- Closes the inner side of a track gearbox and carries the blind end of its output shaft.
- Datum: the shaft axis and the gearbox's flat cover face.
- The gearbox has a 100 mm bore on the axis, open at that face. The face reaches 54 mm to one side of the axis, 94 to the other, and 62 up and down.
- The shaft end runs in a 6005 ball bearing (25 x 47 x 12), which lies from 6 mm inside the face to 6 mm outside it. The shaft ends flush with the bearing's outer side.
- At peak torque the bearing brings about 1.5 kN radially and 0.4 kN along the shaft, outward.
- Gear oil inside; rain, mud and dust outside.
- 24 a year.

The cover has to centre a bearing, take its thrust and keep oil in, so I make it one closed piece, milled from 6061 on both sides and painted.

A 99.9 mm spigot, 6 deep, centres it in the gearbox's bore. The bearing straddles the face, so its 47 mm seat runs 12 deep through the spigot and into a 12 mm plate. Behind the seat a 38 mm relief, 2 deep, keeps the turning inner ring and shaft end off the metal. The outer ring rests on the step round it and passes the 0.4 kN on. That leaves a 4 mm floor with no hole in it, so no shaft seal is needed here.

The plate is 104 mm square. On the narrow side only the corners offer metal outside the 100 mm bore, so four M5 screws go there, 58 mm from the axis. Liquid gasket seals the face.

The part in CadQuery (millimetres):

```python
"""Traction cover."""

import cadquery as cq

LEAD_IN = 0.5
CLEAR = {3: 3.4, 4: 4.5, 5: 5.5, 6: 6.6, 8: 9, 10: 11, 12: 12.5, 16: 16.5}
TRACTION_COVER_HOLES = [(-41, -41), (-41, 41), (41, -41), (41, 41)]

cover = (
    cq.Workplane("XY", origin=(0, 0, -12))
    .rect(2 * 52, 2 * 52)
    .extrude(12)
    .edges("|Z")
    .fillet(11)
    .faces(">Z")
    .workplane()
    .circle((100 - 0.1) / 2)
    .extrude(6)
    .faces(">Z")
    .workplane()
    .cboreHole(38, 47, 12, depth=14)
)

# Bores with a lead-in.
cover = cover.faces(">Z").edges(cq.selectors.RadiusNthSelector(0)).chamfer(LEAD_IN)

cover = (
    cover.faces("<Z")
    .workplane()
    .pushPoints(TRACTION_COVER_HOLES)
    .hole(CLEAR[5])
)

result = cover
```
